On a robot's shoulder, a cable bundle has to get from the turning frame to the outside of the swinging lower arm. This part carries it under the arm. Datum: floor on the frame's turning axis, x forward, y left, z up, mm.
- Frame: a machined boss, 64 wide and 32 high, faces −y at y −30, centred at x 76, z 290, with two M8 threads at x 58 and 94.
- Bundle: 13 mm thick. It arrives near (76, −70, 270) and must leave upward near (76, −290, 325), held so that it can't slide or chafe.
- Between y −110 and −230 the arm sweeps past: stay below z 270 and x 110.
- People lean on it during service: 400 N at the outer end.
- 300 a year, in metal dust.

The person leaning on it, not the cable, sets the section. The outer end is 267 mm from the flange, so 400 N makes 107 Nm. A strip of 64 × 6 has a modulus of 384 mm³ and sees 278 MPa. That is within S355 and beyond S235; at 5 mm thick it would be 400 MPa.

The strip is as wide as the boss. It goes down from it, runs out at z 250, below the arm, and turns up to z 340 outside it: two bends of 9 mm inner radius, in one laser-cut blank.

Pairs of slots take cable ties at three places, two along the run and one on the upright, so the bundle is held on both sides of the turn. The slots lie where the moment has already dropped. Powder coating keeps rust off.

CAD program (build123d, mm):

```python
"""Harness stay."""

import math
from typing import NamedTuple
from build123d import *

HERE, FLIP = Location(), Rot(180, 0, 0)


def to_x(x=0, y=0, z=0):
    """A frame whose z runs along +x; its x and y are the link's y and z."""
    return Plane((x, y, z), x_dir=(0, 1, 0), z_dir=(1, 0, 0)).location


def to_y(x=0, y=0, z=0):
    """A frame whose z runs along +y; its x is the link's x."""
    return Plane((x, y, z), x_dir=(1, 0, 0), z_dir=(0, 1, 0)).location


def grid(xs, ys):
    return tuple((x, y) for x in xs for y in ys)


def oblong(width, height, r, x=0, y=0):
    """The corner circles of a rounded rectangle."""
    return tuple((x + i * (width / 2 - r), y + j * (height / 2 - r), r) for i, j in ((1, -1), (1, 1), (-1, 1), (-1, -1)))


PITCH = {3: 0.5, 4: 0.7, 5: 0.8, 6: 1, 8: 1.25, 10: 1.5, 12: 1.75, 16: 2}
CLEAR = {3: 3.4, 4: 4.5, 5: 5.5, 6: 6.6, 8: 9, 10: 11, 12: 13.5, 16: 17.5}
SINK = {3: 6.5, 4: 8, 5: 10, 6: 11, 8: 15, 10: 18, 12: 20, 16: 26}
CAP = "ISO4762"
PLUG = "DIN 908 screw plug"
PLUG_PITCH = 1


class Screws(NamedTuple):
    """A pattern of screws: the heads bear on the seat, the shanks point to its -z and pass the grip before their thread holds."""

    seat: Location
    spots: tuple
    d: int
    length: float
    grip: float
    kind: str = CAP

    def at(self, frame):
        return self._replace(seat=frame * self.seat)

    @property
    def places(self):
        return [self.seat * Pos(x, y) for x, y in self.spots]

    @property
    def pitch(self):
        return PLUG_PITCH if self.kind == PLUG else PITCH[self.d]

    @property
    def thread_end(self):
        return self.length + 2 * self.pitch

    @property
    def drill_end(self):
        return self.length + 5 * self.pitch


def belt(circles, grow=0):
    """The outline that a belt takes round circles (x, y, r) in counter-clockwise order; a negative r is a hollow corner."""
    circles = [(Vector(x, y), r + grow) for x, y, r in circles]
    normals = []
    for (a, ra), (b, rb) in zip(circles, circles[1:] + circles[:1]):
        turn = math.atan2((b - a).Y, (b - a).X) - math.acos((ra - rb) / (b - a).length)
        normals.append(turn)
    unit, edges = lambda turn: Vector(math.cos(turn), math.sin(turn)), []
    for k, (centre, r) in enumerate(circles):
        before, after, (next_centre, next_r) = normals[k - 1], normals[k], circles[(k + 1) % len(circles)]
        sweep_angle = (after - before) % math.tau - (math.tau if r < 0 else 0)
        edges.append(Edge.make_three_point_arc(*(centre + unit(before + f * sweep_angle) * r for f in (0, 0.5, 1))))
        edges.append(Edge.make_line(centre + unit(after) * r, next_centre + unit(after) * next_r))
    return Face(Wire(edges))


def rod(d, z0, z1, at=HERE):
    return at * Pos(0, 0, min(z0, z1)) * Solid.make_cylinder(d / 2, abs(z1 - z0))


def prism(face, z0, z1, at=HERE):
    return at * Pos(0, 0, z0) * Solid.extrude(face, (0, 0, z1 - z0))


def cut(*shapes):
    add(list(shapes), mode=Mode.SUBTRACT)


def drill(screws, sink=0):
    """Clearance holes, counterbored as deep as sink."""
    cut(*(rod(CLEAR[screws.d], -screws.grip - 0.01, 0.01, p) for p in screws.places))
    if sink:
        cut(*(rod(SINK[screws.d], 0, sink, p) for p in screws.places))


STAY_Y, STAY_THICK, STAY_X, STAY_WIDTH, STAY_FLOOR, STAY_OUT, STAY_TOP = -30, 6, 76, 64, 250, -300, 340
STAY_SCREWS = Screws(to_y(STAY_X, STAY_Y - STAY_THICK, 0) * FLIP, grid((-18, 18), (290,)), 8, 20, STAY_THICK)
STAY_BEND = 9


def folded(points, thick, radius):
    """The section of a sheet that is bent at each inner point of its centre line."""
    line = Wire.make_polygon([(x, y, 0) for x, y in points], close=False)
    line = line.fillet_2d(radius + thick / 2, [v for v in line.vertices() if any((Vector(v) - Vector(p)).length < 0.001 for p in points[1:-1])])
    sides = [line.offset_2d(thick / 2, side=side, closed=False) for side in (Side.LEFT, Side.RIGHT)]
    caps = [Edge.make_line(*(line @ end + (line % end).cross(Vector(0, 0, side)) * (thick / 2) for side in (1, -1))) for end in (0, 1)]
    return Face(Wire([*sides[0].edges(), *sides[1].edges(), *caps]))


STAY_LINE = ((STAY_Y - STAY_THICK / 2, 304), (STAY_Y - STAY_THICK / 2, STAY_FLOOR), (STAY_OUT, STAY_FLOOR), (STAY_OUT, STAY_TOP))
STAY_TIES = ((-100, STAY_FLOOR), (-210, STAY_FLOOR), (STAY_OUT, STAY_TOP - 16))


def tie_slots(at, width=3, apart=12):
    """Two slots for a cable tie; the bundle lies along y."""
    cut(*(prism(belt(oblong(width, width + 4, 1, side * apart / 2)), -5, 5, at) for side in (-1, 1)))


with BuildPart() as stay:
    add(prism(folded(STAY_LINE, STAY_THICK, STAY_BEND), -STAY_WIDTH / 2, STAY_WIDTH / 2, to_x(STAY_X)))
    for at in (*(Pos(STAY_X, *tie) for tie in STAY_TIES[:2]), to_y(STAY_X, *STAY_TIES[2])):
        tie_slots(at, STAY_THICK, 16)
    drill(STAY_SCREWS)

result = stay.part
```
